Two carriages run on rails along the front of a horizontal beam. A fixed cover must keep dropped screws and dust off the rails and belts, while the carriages reach round it above and below.

Datum: the beam's middle, with z forward from the rail seat.
- The carriage plates' front faces are at z = 38. Their arms pass at 58 mm above and below the middle, and carry the heads, whose flat backs cross in front of the cover at z = 53.
- Brackets at both ends offer a flat face at z = 45.5, from x = 402 to 418 on either side. Their M3 nuts are at x = ±409, y = ±34.5. The brackets are 100 mm high.
- There is no support between the brackets.
- It carries its own weight; nobody leans on it while the machine runs.
- 300 pieces a year.

The space is a slot: 116 mm between the carriages' arms, and only the ends to hold on to. The cover is a shallow channel, 836 mm long and 112 mm high, which leaves 2 mm to the arms on each side. Its face, at z = 47, stays 6 mm behind the heads.

Its long edges fold back 7 mm overall. The folds narrow the slots in which the carriages run, though a screw that falls into the upper one still gets in. They also make the sheet about eight times as stiff as a flat one (257 against 32 mm⁴). They end 2 mm in front of the carriage plates.

It remains a dust cover. A 10 N push at the middle of its 804 mm span bends it about 2 mm, enough to touch a carriage. I accept that, since nobody leans on it in use.

Steel DC01, 1.5 mm thick, is laser-cut, bent and powder-coated. Four 3.4 mm holes take the screws.

The model, in FreeCAD:

```python
"""Beam cover."""

import math

import FreeCAD as App
import Part
from FreeCAD import Vector

SIDES = (-1, 1)
DOWN = Vector(0, 0, -1)
CLEAR = {3: 3.4, 4: 4.5, 5: 5.5, 6: 6.6, 8: 9}  # clearance holes
COVER_T = 1.5
BEAM_COVER_L = 836
BEAM_COVER_H = 112
BEAM_COVER_SCREWS = [(side * 409, rise) for side in SIDES for rise in (-34.5, 34.5)]
STRIP_TOP = 47
STRIP_LIP = 7


def on(points, z):
    return [Vector(x, y, z) for x, y in points]


def holes(shape, points, way, d, depth):
    """Holes from the points along way."""
    return shape.cut([Part.makeCylinder(d / 2, depth, p, way) for p in points])


def bent(x, y, z, bottom, r):
    """One skin of the bent sheet, from lip to lip. The bends of radius r are centred on (+-y, z)."""
    m = r * math.sqrt(0.5)
    return [
        Part.LineSegment(Vector(x, y + r, bottom), Vector(x, y + r, z)).toShape(),
        Part.Arc(Vector(x, y + r, z), Vector(x, y + m, z + m), Vector(x, y, z + r)).toShape(),
        Part.LineSegment(Vector(x, y, z + r), Vector(x, -y, z + r)).toShape(),
        Part.Arc(Vector(x, -y, z + r), Vector(x, -y - m, z + m), Vector(x, -y - r, z)).toShape(),
        Part.LineSegment(Vector(x, -y - r, z), Vector(x, -y - r, bottom)).toShape(),
    ]


def strip_section(width, x):
    y = width / 2 - 2 * COVER_T
    z = STRIP_TOP - 2 * COVER_T
    bottom = STRIP_TOP - STRIP_LIP
    outer = bent(x, y, z, bottom, 2 * COVER_T)
    inner = bent(x, y, z, bottom, COVER_T)
    left, right = [
        Part.LineSegment(Vector(x, side * width / 2, bottom), Vector(x, side * (width / 2 - COVER_T), bottom)).toShape()
        for side in SIDES
    ]
    return Part.Face(Part.Wire(outer + [left] + inner[::-1] + [right]))


cover = strip_section(BEAM_COVER_H, -BEAM_COVER_L / 2).extrude(Vector(BEAM_COVER_L, 0, 0))
cover = holes(cover, on(BEAM_COVER_SCREWS, STRIP_TOP), DOWN, CLEAR[3], COVER_T)

result = cover
Part.show(result)
```
